- Right half of a drone's lower body: keeps weather off the electronics; carries one fan.
- Datum: seam height, centre line; x forward, right is minus y.
- Joined to the left half at y = 0. The cover laps outside the rim: nose x = 1,551, tail -1,353, half width 794.
- Flat belly at z = -240, on M5 screws with 8 mm spacers, sponge grommets and 35 mm washers at (±445, -300), (±445, -430), about (600, -255) and (945, -95).
- Through it pass: four 95 mm arms at 22.5, 67.5, 112.5 and 157.5° from the nose, rising 8° from z = -179 at the centre; two 70 mm brace tubes at z = -24, dropped in from above, which join the first two arms and the last two at 1,100 mm from the centre; 76 mm sockets at (±445, -605); 64 mm saddles at (±445, -184); 90 mm cable grommets at (±269, -269).
- Fan: 114 mm bore at (0, -70), with four M4 screws on a 105 mm square, 0.055 m3/s, which must leave by the belly; rain too.
- Sun warms it by 50 K. 20 a year.

At twenty a year a 2.9 m cover suits vacuum forming over a simple plug. Polypropylene is tough and can be hot-gas welded to the other half. The wall is 3.4 mm, and the rim has 1.5° of draft to leave the plug.

Polypropylene grows by about 0.15 mm per metre and kelvin. At the furthest screw, 0.95 m out, 50 K gives 7 mm. The screw holes are therefore 24 mm, which leaves 8 mm round each spacer. They are drilled after the halves are welded, so that all twelve come from one jig.

Arms get 12.5 mm of clearance, brace tubes 10 mm and sockets 7 mm. The fore and aft arms and the brace tubes leave by notches that are open at the rim; the side arms pass through closed holes.

Two 110 mm holes in the belly let the fan's air out at about 3 m/s and drain the hull. Nine holes round the rim take rivet nuts for the cover.

CAD program (CadQuery, mm):

```python
"""Lower shell right."""

import math
import cadquery as cq

ARMS, ARM_FIRST, ARM_RISE, ARM_Z = 8, 22.5, 8, 1521
ARM_D = 95
NODE_R = 1100
RING_TUBE_D = 70
LEG_X = 445
LEG_TOP_Y = 605
BEAM = 50
BELLY_Z = 1460
SOCKET_D = 76
RIVET_NUT = {4: (6, 10), 5: (7, 11)}  # barrel and length for each thread
BELLY_SCREWS = (300, 430)
SADDLE_STEM = 64
SEAM_Z = 1700
LAP = 24
LAP_DRAFT = 1.5
PLAN_POWER = 2.2
PLAN_POINTS = 48
SHELL_BANDS = 30
LOWER_ROWS = ((-14, 1551, 1353, 794), (-90, 1549, 1351, 792), (-175, 1506, 1300, 774), (BELLY_Z - SEAM_Z, 1360, 1185, 688), (BELLY_Z - SEAM_Z, 1136, 980, 560))
LOWER_WALL = 3.4
ROOT_GAP = 0.18
RIM_SCREWS = (1, 4, 7, 10, 12, 13, 15, 18, 22)
ARM_CLEAR, RING_CLEAR, SOCKET_CLEAR = 12.5, 10, 7
BELLY_HOLE = 24
RISER_R, RISER_GROMMET = 380, (90, 82)  # cable holes in the belly
FAN_BORE = 114
FAN_PITCH = 105
FAN_Y = 70
OUTLET = (600, 110, 110)
WEDGE_ROOT, WEDGE_NOSE, WEDGE_T, WEDGE_R = (478, 322, 1134), (998, 84, 1324), 1.5, 2
CLEAT_RIVETS = (15, 165, 315, 465)  # a row of rivets along each top edge, measured back from the nose
CLEAT_SCREW = (11.5, 190)


def sin(a):
    return math.sin(math.radians(a))


def cos(a):
    return math.cos(math.radians(a))


def tan(a):
    return math.tan(math.radians(a))


def polar(r, a, z=0):
    return cq.Vector(r * cos(a), r * sin(a), z)


Z = cq.Vector(0, 0, 1)
ARM_PITCH = 360 / ARMS
ARM_ANGLES = [ARM_FIRST + ARM_PITCH * k for k in range(ARMS)]
NODE_Z = ARM_Z + NODE_R * tan(ARM_RISE)
SADDLE_Y = LEG_X * tan(ARM_FIRST)
SIDES = (1, -1)
CORNERS = [(1, 1), (-1, 1), (-1, -1), (1, -1)]


def hole(at, along, d, depth):
    return cq.Solid.makeCylinder(d / 2, depth, cq.Vector(at), along)


def notch(centre, along, d, reach):
    """A drill's or hole saw's cut, reach to each side of centre."""
    return hole(centre - along.normalized() * reach, along, d, 2 * reach)


def blend(rows, t):
    """The smooth curve that control rows span, at t from 0 to 1."""
    n = len(rows) - 1
    return [sum(math.comb(n, k) * t ** k * (1 - t) ** (n - k) * row[i] for k, row in enumerate(rows)) for i in range(len(rows[0]))]


def plan_normal(k):
    """The way that the k-th of the outline's points faces; they lie about evenly round it."""
    f = 360 * k / PLAN_POINTS
    return math.degrees(math.atan2(1.9 * math.copysign(abs(sin(f)) ** 1.2, sin(f)), math.copysign(abs(cos(f)) ** 1.2, cos(f))))


def skin_point(rows, facing, t):
    z, nose, tail, half = blend(rows, t)
    power = PLAN_POWER / (PLAN_POWER - 1)
    u, v = (nose + tail) / 2 * cos(facing), half * sin(facing)
    reach = (abs(u) ** power + abs(v) ** power) ** (1 / power)
    return cq.Vector((nose - tail) / 2 + (nose + tail) / 2 * math.copysign(abs(u / reach) ** (power - 1), u),
                     half * math.copysign(abs(v / reach) ** (power - 1), v), z)


def skin_rings(rows, out, past=0):
    """A shell's level outlines, that far outside its rows; the lap at the seam runs on by past."""
    up, start = math.copysign(1, rows[0][0]), abs(rows[0][0])
    facings = [plan_normal(k) for k in range(PLAN_POINTS)]
    rings = [[skin_point(rows, a, 0) + polar(out + lap * tan(LAP_DRAFT), a, -up * lap) for a in facings] for lap in (start + LAP / 2 + past, 0)]
    for t in (k / SHELL_BANDS for k in range(1, SHELL_BANDS + 1)):
        rings.append([skin_point(rows, a, t) + polar(1, a + 90).cross(skin_point(rows, a, t + 1e-6) - skin_point(rows, a, t - 1e-6)).normalized() * (up * out)
                      for a in facings])
    return [*rings[:-1], [cq.Vector(p.x, p.y, rows[-1][0] + up * out) for p in rings[-1]]]


def skin(rings):
    wires = [cq.Wire.assembleEdges([cq.Edge.makeSpline(ring, periodic=True, parameters=list(range(PLAN_POINTS + 1)))]) for ring in rings]
    return cq.Workplane(obj=cq.Solid.makeLoft(wires, True))


def crossing(start, along):
    """Where a line from inside the body passes the seam's outline."""
    _, nose, tail, half = LOWER_ROWS[0]
    while abs((start.x - (nose - tail) / 2) / ((nose + tail) / 2)) ** PLAN_POWER + abs(start.y / half) ** PLAN_POWER < 1:
        start = start + along
    return start


def tube_notches():
    """Arms and ring brace leave at the seam. A second plunge opens a notch into a slot, so that the ring drops in."""
    cuts, drop = [], Z * SEAM_Z
    for a in ARM_ANGLES[:4]:
        along = polar(cos(ARM_RISE), a, sin(ARM_RISE))
        cuts.append(notch(crossing(Z * ARM_Z, along) - drop, along, ARM_D + 2 * ARM_CLEAR, 150))
    for inner, outer in ((0, 1), (3, 2)):
        start = polar(NODE_R, ARM_ANGLES[inner], NODE_Z)
        along = (polar(NODE_R, ARM_ANGLES[outer], NODE_Z) - start).normalized()
        cuts += [notch(crossing(start, along) - drop + Z * z, along, RING_TUBE_D + 2 * RING_CLEAR, 220) for z in (0, 28)]
    return cuts


def rim_point(k, out=0, across=10):
    """Where a washer or a nut's flange lies on the drafted lap."""
    start = LOWER_ROWS[0][0]
    return skin_point(LOWER_ROWS, plan_normal(k), 0) + polar(out + (across / 2 - start) * tan(LAP_DRAFT), plan_normal(k), -start)


def rim_holes(d):
    return [notch(rim_point(k), polar(-1, plan_normal(k)), d, 12) for k in RIM_SCREWS]


FAN_SCREWS = [(sx * FAN_PITCH / 2, sy * FAN_PITCH / 2) for sx, sy in CORNERS]


def belly_holes():
    sizes = [(LEG_X, LEG_TOP_Y, SOCKET_D + 2 * SOCKET_CLEAR), (LEG_X, SADDLE_Y, SADDLE_STEM + 16), (RISER_R * cos(45), RISER_R * sin(45), RISER_GROMMET[0]), OUTLET]
    sizes = [(s * x, y, d) for x, y, d in sizes for s in SIDES] + [(0, FAN_Y, FAN_BORE)] + [(x, FAN_Y + y, 4.5) for x, y in FAN_SCREWS]
    return [hole((x, y, BELLY_Z - SEAM_Z - 2), Z, d, 50 if d > SOCKET_D else 10) for x, y, d in sizes]


WEDGE_FLARE = math.degrees(math.atan2(WEDGE_ROOT[1] - WEDGE_NOSE[1], WEDGE_NOSE[0] - WEDGE_ROOT[0]))
CLEAT_MID = (CLEAT_RIVETS[0] + CLEAT_RIVETS[-1]) / 2


def cleat_screws():
    """In plan, measured back from the nose along the wedge's side and inward from its outside."""
    nose_x = LEG_X + BEAM / 2 + WEDGE_T + WEDGE_R * (1 - sin(WEDGE_FLARE)) + WEDGE_NOSE[0] - WEDGE_ROOT[0]
    nose_y = WEDGE_NOSE[1] + (WEDGE_T + WEDGE_R) * cos(WEDGE_FLARE)
    inward = WEDGE_T + CLEAT_SCREW[0]
    return [(nose_x - back * cos(WEDGE_FLARE) - inward * sin(WEDGE_FLARE), nose_y + back * sin(WEDGE_FLARE) - inward * cos(WEDGE_FLARE))
            for back in (CLEAT_MID - CLEAT_SCREW[1], CLEAT_MID + CLEAT_SCREW[1])]


def belly_screws():
    """On one side: into the cross beams and the wedge's cleat."""
    return [(sx * LEG_X, y) for sx in SIDES for y in BELLY_SCREWS] + cleat_screws()


def belly_fixings():
    """They are drilled from one jig, once the halves are welded."""
    return [hole((x, y, BELLY_Z - SEAM_Z - 2), Z, BELLY_HOLE, 12) for x, y in belly_screws()]


def lower_cuts():
    return tube_notches() + rim_holes(RIVET_NUT[5][0]) + belly_holes()


def shell_half(rows, outer, inner, cuts):
    """The left half. Each shell is formed in two halves and welded on the centre line, since the former can't draw so thin a wall over the whole."""
    other_half = cq.Workplane("XY").box(4000, 2000, 1000).translate((0, ROOT_GAP / 2 - 1000, 0))
    part = skin(skin_rings(rows, outer)).cut(skin(skin_rings(rows, inner, past=5))).cut(other_half)
    return cq.Workplane(obj=part.val().cut(*cuts).clean())


def make_lower_shell_left():
    return shell_half(LOWER_ROWS, 0, -LOWER_WALL, lower_cuts() + belly_fixings())


def make_lower_shell_right():
    return make_lower_shell_left().mirror("XZ")


result = make_lower_shell_right()
```
